This is the hot surface of a bench oven that cures epoxy in fibre optic connectors at up to 200 °C. Datum: centre of its underside; y to the rear.

- On top it takes two metal ferrule holders side by side. Each has 21 teeth, 8.5 wide, 25 long and 10.3 high, at 12 mm pitch along y, standing at z = 30.
- Without holders it takes at least 36 connectors: SC bodies 9 x 7.4 mm, or FC nuts up to 10.5 mm.
- Stand-offs with M4 studs, 8 mm long, at x = ±29, y = ±100.
- Two 400 W heaters, 9.95 x 240 mm, slide in from the rear at x = ±11, z = 15, leads first. They must come out again with the block in place.
- Also fitted from below: M6 sensor, 10 mm thread; cut-out with two M3 screws 24 mm apart; M4 earth screw.
- Access from below: x = ±18.5, y = -124 to -8.
- Room: 120 x 277 mm. 400 a year.

Heat must spread from two heaters to the whole top, so the block is aluminium 6061-T6, milled from bar and left bright to radiate little. It measures 70 x 260 x 40 mm and weighs about 1.4 kg.

Twenty-one cross slots, 10.6 mm wide and 10 mm deep, take the teeth, or a connector from each side: 42 in all. The 12 mm pitch leaves ribs of only 1.4 mm, which need care.

The heater bores are 10 H7, gun-drilled and reamed last so that no tap's burr stays in them. They end in a pocket, 37 x 18 mm and 22 mm deep, where the heaters stand out 4 mm. Leads drop out there, and a stuck heater can be levered back. Set screws grip the heaters at y = -99, near their lead ends.

The M6 sensor hole lies midway between the bores, 3.5 mm from each. The cut-out's holes stop short of the bores above them.

The model, in build123d:

```python
"""Heating block."""

from build123d import *

BLOCK_W, BLOCK_L, BLOCK_H = 70, 260, 40
SLOTS, SLOT_PITCH, SLOT_W, SLOT_DEEP = 21, 12, 10.6, 10
SUPPORTS = [(x, y) for y in (-100, 100) for x in (-29, 29)]
HEATER_Z = 15
HEATER_BORE = 10
HEATER_L = 240
HEATER_XS, LEAD_END = (-11, 11), BLOCK_L / 2 - HEATER_L
POCKET, POCKET_Y, POCKET_DEEP, POCKET_R = (37, 18), -115, 22, 5
SET_SCREWS = [(x, LEAD_END + 11) for x in HEATER_XS]  # on the heaters' unheated ends
SENSOR, CUTOUT, BLOCK_EARTH, CUTOUT_PITCH = (0, -18), (0, -52), (0, -96), 24
CUTOUT_SCREWS = [(CUTOUT[0] + s * CUTOUT_PITCH / 2, CUTOUT[1]) for s in (-1, 1)]
BLOCK_TAPS = [(SUPPORTS, 4, 10), ([SENSOR], 6, 12), (SET_SCREWS, 4, 13), ([BLOCK_EARTH], 4, 9), (CUTOUT_SCREWS, 3, 6.5)]
PITCH = {3: 0.5, 4: 0.7, 6: 1}  # ISO 261 coarse
UP = (Align.CENTER, Align.CENTER, Align.MIN)
DOWN = (Align.CENTER, Align.CENTER, Align.MAX)
FLIP = Rot(180, 0, 0)


def drill_depth(d, depth):
    """To the drill's point, under a thread of that depth."""
    return round(depth + 2 * PITCH[d] + 0.3 * (d - PITCH[d]), 1)


def tapped_hole(d, depth):
    """A blind tapped hole, from z = 0 down."""
    core, tip = (d - PITCH[d]) / 2, drill_depth(d, depth)
    with BuildPart() as hole:
        with BuildSketch(Plane.XZ):
            Polygon((0, 0), (0, -tip), (core, 0.6 * core - tip), (core, -depth), (d / 2, -depth), (d / 2, 0), align=None)
        revolve(axis=Axis.Z)
    return hole.part


with BuildPart() as block:
    Box(BLOCK_W, BLOCK_L, BLOCK_H, align=UP)
    with Locations((0, 0, BLOCK_H)), GridLocations(0, SLOT_PITCH, 1, SLOTS):
        Box(BLOCK_W, SLOT_W, SLOT_DEEP, align=DOWN, mode=Mode.SUBTRACT)
    with BuildSketch():
        with Locations((0, POCKET_Y)):
            RectangleRounded(*POCKET, POCKET_R)
    extrude(amount=POCKET_DEEP, mode=Mode.SUBTRACT)
    with Locations(*[(x, BLOCK_L / 2, HEATER_Z) for x in HEATER_XS]):
        Cylinder(HEATER_BORE / 2, BLOCK_L / 2 - POCKET_Y, rotation=(90, 0, 0), align=UP, mode=Mode.SUBTRACT)
    for places, d, depth in BLOCK_TAPS:
        hole = FLIP * tapped_hole(d, depth)
        with Locations(*places):
            add(hole, mode=Mode.SUBTRACT)

result = block.part
```
